A storage socket for one SK40 toolholder, pushed by hand into a steel tray. Heights are from the steel's top surface.

- Steel: 2 mm thick with 0.08 mm of paint a side. The slot is cut 80 mm wide before painting and is open along its length.
- Under the steel, the frame's rim, a tube 40 mm deep, runs 3 mm from one edge of the slots just inside it. Elsewhere ribs and flanges keep 12.5 mm or more from the slot.
- Neighbours follow every 74.2 mm along the slot and every 107 mm across it.
- Holder: 7:24 taper, 44.45 mm at the gauge line. The flange, 63.55 mm across, begins 3.2 mm above that line. Shank and pull stud reach about 95 mm below it.
- The holder hangs by its flange, is guided on its way in, and must never wedge.
- Load 27 N. The socket stays in when the holder is pulled with 50 N.
- Pushing in takes no more than 80 N. Removal needs no tool.
- Coolant drips from the shanks and must not collect.
- 45,000 a year.

At 45,000 a year an injection mould pays, and ABS neither marks a ground taper nor breaks at a snap hook. Walls are mostly 2.5 mm with 1° of draft.

The flange rests on a top 17 mm above the steel. Ribs lead its load to a 103 x 74 mm skirt standing on both edges of the slot. A tube 60 mm long, open below, guides the shank. Eight fins in it follow the taper with 0.5 mm of play, so the flange always lands first.

Two hooks hold the insert. Slits free them over 15.7 mm down to the barb's edge, and they bend 0.88 mm to pass the painted slot: 1.5 x 2.5 x 0.88 / 15.7² = 1.3% strain. I estimate 45 to 60 N to snap in, still to be tested. Four rigid keys beside the hooks leave 0.12 mm a side. A sideways push therefore cannot take the catch below 0.76 mm. Squeezing the hooks from below frees the insert, but not in the slots just inside the frame's rim: there the rim's tube leaves 3.2 mm beside one hook, too little for a finger, so with flat-topped barbs the insert would miss removal without a tool.

The upper face of each barb is therefore a 45° slope, from 2.2 mm below the steel's top at the hook to 3.2 mm at the barb's edge. Neighbours 0.2 and 4 mm away leave no grip from above, but a straight push up on the guide tube's lower end frees the insert. At a friction of 0.3 the slope takes (0.3 + 1) / (1 - 0.3 x 1) = 1.86 times the force that bends the hooks, and the 26° lead-in (0.3 + 0.48) / (1 - 0.3 x 0.48) = 0.91 times. The push is thus about twice the snap-in force, 90 to 120 N, still above the 50 N it must hold. With the hook that can be reached squeezed, half of that is enough. This too is to be tested.

CAD program (FreeCAD, mm):

```python
"""Taper insert."""

import math
import FreeCAD as App
import Part
from FreeCAD import Vector

SHEET = 2
SLOT_W = 80
INSERT_L = 103
INSERT_W = 74
INSERT_H = 17
WALL, DRAFT, INSERT_R, EDGE_R = 2.5, 1, 1.5, 0.8
SHOULDER_H, PAD_L, PAD_W, PAD_DRAFT = 15, 74, 71, 10  # raised middle
NOTCH_W, NOTCH_FLARE, EAVE_X, TOE_X = 43, 5, 46.5, 47.5
TOE_LIFT = 0.9  # the toe dips as its hook bends
HOOK_X = SLOT_W / 2 - 0.2
HOOK_BACK, CEILING = HOOK_X - WALL, SHOULDER_H - WALL
LEAN = 0.3  # draft over a short face
HOOK_W, HOOK_DROP, SLIT_W = 16, 6.5, 2.2
BARB, BARB_Z = 1, -SHEET - 0.2  # with room for the paint; from here the barb slopes out at 45 degrees
KEY_W, KEY_PITCH, KEY_LEAD = 10, 32, 1.2  # rigid keys beside the hooks locate the insert across its slot
RIB_T, RIB_H, RIB_ANGLES = 1.5, 12, (45, 90, 135)
MOUTH = 0.5  # chamfer of the socket's mouth
TAPER_D, TAPER_SLOPE, FLANGE_GAP = 44.45, 7 / 48, 3.2  # SK40, ISO 7388-1: 7:24, the flange above the gauge line
TAPER_PLAY = 0.5  # the flange bears on the top and the taper can't wedge
FINS_D = TAPER_D + 2 * TAPER_SLOPE * FLANGE_GAP + TAPER_PLAY  # at the top face
GUIDE_TUBE_D, GUIDE_TUBE_L, GUIDE_TUBE_WALL, GUIDE_TUBE_SLOPE = 46.2, 60, 2, 0.02
FINS, FIN_T = 8, 2.2  # ribs in the guide tube that centre the shank
ORIGIN, X_AXIS, Z_AXIS = Vector(0, 0, 0), Vector(1, 0, 0), Vector(0, 0, 1)


def polygon_face(points):
    return Part.Face(Part.makePolygon(points + points[:1]))


def rectangle(length, width, z=0):
    """Corners of a centred rectangle, counterclockwise."""
    x, y = length / 2, width / 2
    return [Vector(x, -y, z), Vector(x, y, z), Vector(-x, y, z), Vector(-x, -y, z)]


def rounded_wire(corners, radius, z, inset=0):
    """A counterclockwise outline with rounded corners, moved inwards by the inset."""
    arcs = []
    for i, corner in enumerate(corners):
        a = (corner - corners[i - 1]).normalize()
        b = (corners[(i + 1) % len(corners)] - corner).normalize()
        half_turn = a.getAngle(b) / 2
        r = radius - inset if a.cross(b).z > 0 else radius + inset
        tip = corner + Vector(0, 0, z) + Z_AXIS.cross(a + b) * (inset / (1 + a.dot(b)))
        setback = r * math.tan(half_turn)
        middle = tip + (b - a).normalize() * (r / math.cos(half_turn) - r)
        arcs.append((tip - a * setback, middle, tip + b * setback))
    edges = []
    for i, arc in enumerate(arcs):
        edges.append(Part.Arc(*arc).toShape())
        edges.append(Part.LineSegment(arc[2], arcs[(i + 1) % len(arcs)][0]).toShape())
    return Part.Wire(edges)


def drafted_block(corners, radius, z, height, draft):
    inset = height * math.tan(math.radians(draft))
    return Part.makeLoft([rounded_wire(corners, radius, z),
                          rounded_wire(corners, radius, z + height, inset)], True, True)


def drafted_bar(length, width, height, draft):
    """A sharp bar that narrows from z = 0 to its height, up or down."""
    loss = 2 * abs(height) * math.tan(math.radians(draft))
    ends = [rectangle(length, width), rectangle(length - loss, width - loss, height)]
    return Part.makeLoft([Part.makePolygon(p + p[:1]) for p in ends], True, True)


def both_ends(points, width):
    """An XZ profile extruded about the middle plane, and its mirror image."""
    face = polygon_face([Vector(x, -width / 2, z) for x, z in points])
    solid = face.extrude(Vector(0, width, 0))
    return [solid, solid.mirror(ORIGIN, X_AXIS)]


def insert_block(inset=0):
    """The notched body of an insert, or its hollow if inset by the wall."""
    x, y, notch_x = INSERT_L / 2 - inset, INSERT_W / 2 - inset, HOOK_X - inset
    flare = math.tan(math.radians(NOTCH_FLARE))
    outer = NOTCH_W / 2 + inset - inset * flare
    inner = NOTCH_W / 2 + inset - (INSERT_L / 2 - notch_x) * flare
    end = [Vector(x, -y, 0), Vector(x, -outer, 0), Vector(notch_x, -inner, 0),
           Vector(notch_x, inner, 0), Vector(x, outer, 0), Vector(x, y, 0)]
    plan = end + [Vector(-p.x, -p.y, 0) for p in end]
    body = drafted_block(plan, INSERT_R, 0, SHOULDER_H - inset, DRAFT)
    pad = drafted_block(rectangle(PAD_L - 2 * inset, PAD_W - 2 * inset), INSERT_R,
                        SHOULDER_H - inset, INSERT_H - SHOULDER_H, PAD_DRAFT)
    return body.fuse(pad).removeSplitter()


def shoulder_edges(block):
    flat = [f for f in block.Faces if f.BoundBox.ZLength < 1e-3]
    return sorted(flat, key=lambda f: f.CenterOfMass.z)[-2].OuterWire.Edges


def insert_form():
    """The outside of an insert, its top overhanging the hooks."""
    eaves = both_ends([(HOOK_BACK, CEILING), (EAVE_X, CEILING + LEAN), (EAVE_X - LEAN, SHOULDER_H),
                       (HOOK_BACK, SHOULDER_H)], NOTCH_W + WALL)
    form = insert_block().fuse(eaves).removeSplitter()
    return form.makeFillet(EDGE_R, shoulder_edges(form))


def insert_hollow():
    hollow = insert_block(WALL)
    return hollow.makeFillet(EDGE_R, shoulder_edges(hollow))


def insert_shell():
    """Skirt, snap hooks, keys and ribs; z = 0 stands on the steel."""
    # a toe lies over the steel; the barb under it has a lead-in, and a slope on top to be pushed out by
    hooks = both_ends([(HOOK_BACK, 0), (HOOK_BACK + LEAN, -HOOK_DROP), (HOOK_X - 2 * LEAN, -HOOK_DROP),
                       (HOOK_X + BARB, BARB_Z - BARB), (HOOK_X, BARB_Z),
                       (HOOK_X, 0), (TOE_X, TOE_LIFT), (TOE_X, WALL), (HOOK_BACK, WALL + LEAN)],
                      HOOK_W + SLIT_W)
    shell = insert_form().fuse(hooks).removeSplitter()
    shell = shell.cut(insert_hollow())

    # slits that free the hooks
    bottom = SLIT_W / 2
    top = bottom - (HOOK_DROP + CEILING) * math.tan(math.radians(DRAFT))
    for y in (-(HOOK_W + SLIT_W) / 2, (HOOK_W + SLIT_W) / 2):
        slit = polygon_face([Vector(-INSERT_L / 2, y - bottom, -HOOK_DROP),
                             Vector(-INSERT_L / 2, y + bottom, -HOOK_DROP),
                             Vector(-INSERT_L / 2, y + top, CEILING),
                             Vector(-INSERT_L / 2, y - top, CEILING)])
        shell = shell.cut(slit.extrude(Vector(INSERT_L, 0, 0)))
    shell = shell.removeSplitter()

    key = drafted_bar(WALL, KEY_W, -HOOK_DROP, DRAFT)
    tips = [e for e in key.Edges
            if e.CenterOfMass.z < -HOOK_DROP + 0.01 and e.CenterOfMass.x > WALL / 4]
    key = key.makeChamfer(KEY_LEAD, tips)
    opposite_key = key.mirror(ORIGIN, X_AXIS)
    key_x = (HOOK_X + HOOK_BACK) / 2
    keys = []
    for y in (-KEY_PITCH / 2, KEY_PITCH / 2):
        keys.append(key.translated(Vector(key_x, y, 0)))
        keys.append(opposite_key.translated(Vector(-key_x, y, 0)))
    shell = shell.fuse(keys).removeSplitter()

    for angle in RIB_ANGLES:
        length = (INSERT_W - WALL) / math.sin(math.radians(angle)) - RIB_T / 2
        rib = drafted_bar(length, RIB_T, -RIB_H, DRAFT / 2)
        rib = rib.rotated(ORIGIN, Z_AXIS, angle).translated(Vector(0, 0, INSERT_H - WALL))
        shell = shell.fuse(rib).removeSplitter()
    return shell


def socket_room(diameter, slope, depth, mouth=MOUTH):
    """The tapered room of a shank, with a chamfered mouth."""
    r, floor = diameter / 2, INSERT_H - depth
    profile = polygon_face([Vector(0, 0, floor), Vector(r - slope * depth, 0, floor),
                            Vector(r - slope * mouth, 0, INSERT_H - mouth),
                            Vector(r + mouth, 0, INSERT_H), Vector(0, 0, INSERT_H)])
    return profile.revolve(ORIGIN, Z_AXIS, 360)


def taper_room():
    """The guide tube's bore, less the fins whose edges follow the holder's taper."""
    floor = INSERT_H - GUIDE_TUBE_L
    room = socket_room(GUIDE_TUBE_D, GUIDE_TUBE_SLOPE, GUIDE_TUBE_L)
    fin = drafted_bar(GUIDE_TUBE_D / 2, FIN_T, GUIDE_TUBE_L - 2 * MOUTH, DRAFT / 2)
    fin = fin.translated(Vector(GUIDE_TUBE_D / 2, 0, floor))
    room = room.cut([fin.rotated(ORIGIN, Z_AXIS, i * 360 / FINS) for i in range(FINS)])
    taper = Part.makeCone(FINS_D / 2 - TAPER_SLOPE * GUIDE_TUBE_L, FINS_D / 2, GUIDE_TUBE_L,
                          Vector(0, 0, floor))
    return room.fuse(taper).removeSplitter()


def socket_boss(diameter, slope, depth, wall):
    """The wall round a socket, hanging from the insert's top."""
    r = diameter / 2 + wall
    return Part.makeCone(r - slope * depth, r, depth, Vector(0, 0, INSERT_H - depth))


boss = socket_boss(GUIDE_TUBE_D, GUIDE_TUBE_SLOPE, GUIDE_TUBE_L, GUIDE_TUBE_WALL)
body = insert_shell().fuse(boss).removeSplitter()

result = body.cut(taper_room()).removeSplitter()
Part.show(result)
```
